- Joins a hollow mast to a robot's flat deck and leads its cables up. Datum: deck surface, mast axis; y is the mast's depth.
- Deck: four M5 screws from below at x = ±27, y = −12 and 11; a 25 mm cable hole on the axis.
- The mast's folded, painted housing starts 62 mm up: 84 mm wide inside, back wall at y = 20.5, inner bend radius 1.5 mm. M4 screws enter from both sides at (y, z) = (−9, 88), (9, 88), (9, 71).
- A front cover lies at y = −19; M3 at x = ±36, z = 72.
- A fan lead must leave forward, below the housing.
- Above z = 115 the room is taken.
- A push at the mast's top, 314 mm up, tips the robot before it reaches 70 N.
- The deck is wiped wet: the foot is bedded on it in silicone, and bought silicone plugs seal the leads in a 25 mm hole at the foot's top and a 10 mm hole in its front. 20 a year.

The worst push gives 70 × 314 = 22 N m at the deck. Across the mast's thin side each far M5 screw takes about 350 N, which is modest, but the threads must sit in solid metal. A block milled from 6061-T6 gives that, with tapped holes on four sides and no weld to distort the fit.

The foot is 97 mm high. A 72 mm neck takes in the deck screws and widens to an 83.4 mm head that fills the housing. The 0.6 mm of play takes both coats of paint and the bends' scatter. The back stops 2 mm short of the housing's wall, clear of its bend radius. Small lead-in slopes at the top help the housing on.

A 25 mm bore carries the cables straight up. A 10 mm side hole, 46 mm up, lets the fan lead out below the housing. The deck threads are 12 mm deep, the side ones 8 mm.

The part in CadQuery (millimetres):

```python
"""Mast foot. z = 0 is the robot's floor; the deck's surface is at z = 358. Its head fills the housing; the leads pass up its bore, and leave it through sealing plugs."""

import math
import cadquery as cq

PITCH = {2.5: 0.45, 3: 0.5, 4: 0.7, 5: 0.8, 12: 1.0, 22: 1.0}
DRILL_POINT = 118
DECK_Z = 358
MAST_W = 87
MAST_D = 44
MAST_Z0 = 420
MAST_T = 1.5
COVER_T = 3
COVER_SCREWS = [(x, z) for x in (-36, 36) for z in (430, 587)]
FOOT_W, FOOT_TOP, FOOT_BORE, FOOT_THREAD, FAN_LEAD_D = 72, 455, 25, {3: 7.5, 4: 8, 5: 12}, 10
FOOT_BOLTS = [(x, y) for x in (-27, 27) for y in (-12, 11)]
FOOT_SCREWS, FAN_LEAD_AT = [(-9, 446), (9, 446), (9, 429)], (-6, 404)
MAST_INNER, MAST_FRONT, MAST_BACK = MAST_W / 2 - MAST_T, COVER_T - MAST_D / 2, MAST_D / 2 - MAST_T
FOOT_HEAD, FOOT_DEPTH, FOOT_LEAD_IN = 2 * MAST_INNER - 0.6, MAST_BACK - 2 - MAST_FRONT, 1.5  # the play takes both coats and the bends' scatter
SIDES = (-1, 1)


def facing(point, way):
    """A place at point whose z axis points along way."""
    x_dir = (0, 1, 0) if abs(way[0]) > 0.9 else (1, 0, 0)
    return cq.Location(cq.Plane(origin=point, xDir=x_dir, normal=way))


def drill_depth(d, thread):
    return thread + 3 * PITCH[d]


def point_length(d):
    return d / 2 / math.tan(math.radians(DRILL_POINT / 2))


def tapped(d, thread):
    """A blind tapped hole, down from z = 0, with its core hole and the drill's point."""
    core, deep = d - PITCH[d], drill_depth(d, thread)
    outline = [(0, 0), (d / 2, 0), (d / 2, -thread), (core / 2, -thread), (core / 2, -deep), (0, -deep - point_length(core))]
    return cq.Workplane("XZ").polyline(outline).close().revolve(360, (0, 0, 0), (0, 1, 0)).val()


neck, head = FOOT_W / 2, FOOT_HEAD / 2
half = [(neck, DECK_Z), (neck, MAST_Z0 - 2 * (head - neck)), (head, MAST_Z0), (head, FOOT_TOP - 2 * FOOT_LEAD_IN), (head - FOOT_LEAD_IN, FOOT_TOP)]
foot = (
    cq.Workplane("XZ", origin=(0, MAST_FRONT, 0))
    .polyline(half + [(-x, z) for x, z in half[::-1]])
    .close()
    .extrude(-FOOT_DEPTH)
    .edges("|Y")
    .edges(">>Z[1]")
    .fillet(12)
)
foot = foot.cut(cq.Workplane("XY").circle(FOOT_BORE / 2).extrude(FOOT_TOP + 1))
foot = foot.cut(
    cq.Workplane("XZ", origin=(0, MAST_FRONT, 0)).center(*FAN_LEAD_AT).circle(FAN_LEAD_D / 2).extrude(MAST_FRONT)
)

for x, y in FOOT_BOLTS:
    foot = foot.cut(cq.Workplane(obj=tapped(5, FOOT_THREAD[5]).moved(facing((x, y, DECK_Z), (0, 0, -1)))))
for s in SIDES:
    for y, z in FOOT_SCREWS:
        foot = foot.cut(cq.Workplane(obj=tapped(4, FOOT_THREAD[4]).moved(facing((s * head, y, z), (s, 0, 0)))))
for x, z in COVER_SCREWS:
    if z < FOOT_TOP:
        foot = foot.cut(cq.Workplane(obj=tapped(3, FOOT_THREAD[3]).moved(facing((x, MAST_FRONT, z), (0, -1, 0)))))

result = foot
```
